Design the sheet from which a brushless motor's 15 mm high stator core is stacked. All sizes are about the motor's axis. The stack is bonded onto a 15.98 mm column and clocked by a 1.5 mm pin at 9 mm radius. Twenty-four magnets turn round it, their inner faces on a 40.56 mm circle. The core carries eighteen coils, each of eight turns of 1 mm wire over a 0.15 mm insulating coat, wound in place from outside. Each coil must link 0.043 mWb, which alternates at up to 1,780 Hz. Peak torque on the whole core is 0.6 N m. At 3,000 motors a year the need is 15 mm of stack for each, in as many sheets as the design takes.

At 1,780 Hz eddy currents decide the thickness. Their loss goes with its square, so I take 0.2 mm, which makes 75 sheets a stack and 225,000 a year. That number pays for a progressive die. The strip is NO20-1200 electrical steel, listed under the near grade M270-35A, with self-bonding varnish, so the stack needs no rivets.

Eighteen straight teeth are 1.8 mm wide: 0.043 mWb over 1.8 × 15 mm is 1.6 T. Wider teeth would take room from the copper. Shoes at their tips spread the flux over the 40 mm outside diameter, leaving 0.28 mm to the magnets. The 1.7 mm slot mouths let the 1 mm wire in.

The 16 mm bore leaves a film of adhesive on the column. The notch for the pin is 1.8 mm wide, so the pin clocks the stack without pushing it off centre, and lies under a tooth, where there is most metal behind it.

CAD program (CadQuery, mm):

```python
"""Stator lamination. One sheet of the stator core, with the notch for the key pin."""

import math

import cadquery as cq

STATOR_D, STATOR_BORE = 40, 16
SHEET = 0.2
SLOTS = 18
SLOT_ANGLE = 360 / SLOTS
TOOTH_W, TOOTH_ROOT, TOOTH_NECK = 1.8, 11, 19  # width, and where the tooth begins and ends
SHOE_BACK, SLOT_MOUTH, SLOT_R = 19.3, 1.7, 0.3
KEY_D = 1.5
KEY_RADIUS, KEY_ANGLE, KEY_PLAY = 9, 180, 0.3  # under a tooth


def slot_outline():
    """Corners (x, y) of a slot between two teeth, with its middle along +x."""
    def beside_tooth(along, across):
        a = math.radians(SLOT_ANGLE / 2)
        return (
            along * math.cos(a) + across * math.sin(a),
            along * math.sin(a) - across * math.cos(a),
        )

    half = [
        beside_tooth(TOOTH_ROOT, TOOTH_W / 2),
        beside_tooth(TOOTH_NECK, TOOTH_W / 2),
        (SHOE_BACK, SLOT_MOUTH / 2),
        (STATOR_D / 2 + SLOT_R + SHEET, SLOT_MOUTH / 2),
    ]
    return [(x, -y) for x, y in half] + half[::-1]


slot = (
    cq.Workplane("XY")
    .polyline(slot_outline())
    .close()
    .extrude(SHEET)
    .edges("|Z")
    .fillet(SLOT_R)
)
slots = (
    cq.Workplane("XY")
    .polarArray(0, SLOT_ANGLE / 2, 360, SLOTS)
    .eachpoint(lambda loc: slot.val().moved(loc))
)

key_notch = (
    cq.Workplane("XY")
    .center(KEY_RADIUS - KEY_D / 2, 0)
    .slot2D(KEY_D + KEY_D + KEY_PLAY, KEY_D + KEY_PLAY)
    .extrude(SHEET)
    .rotate((0, 0, 0), (0, 0, 1), KEY_ANGLE)
)

# The toothed disc, with a tooth on +x
result = (
    cq.Workplane("XY")
    .circle(STATOR_D / 2)
    .circle(STATOR_BORE / 2)
    .extrude(SHEET)
    .cut(slots)
    .cut(key_notch)
)
```
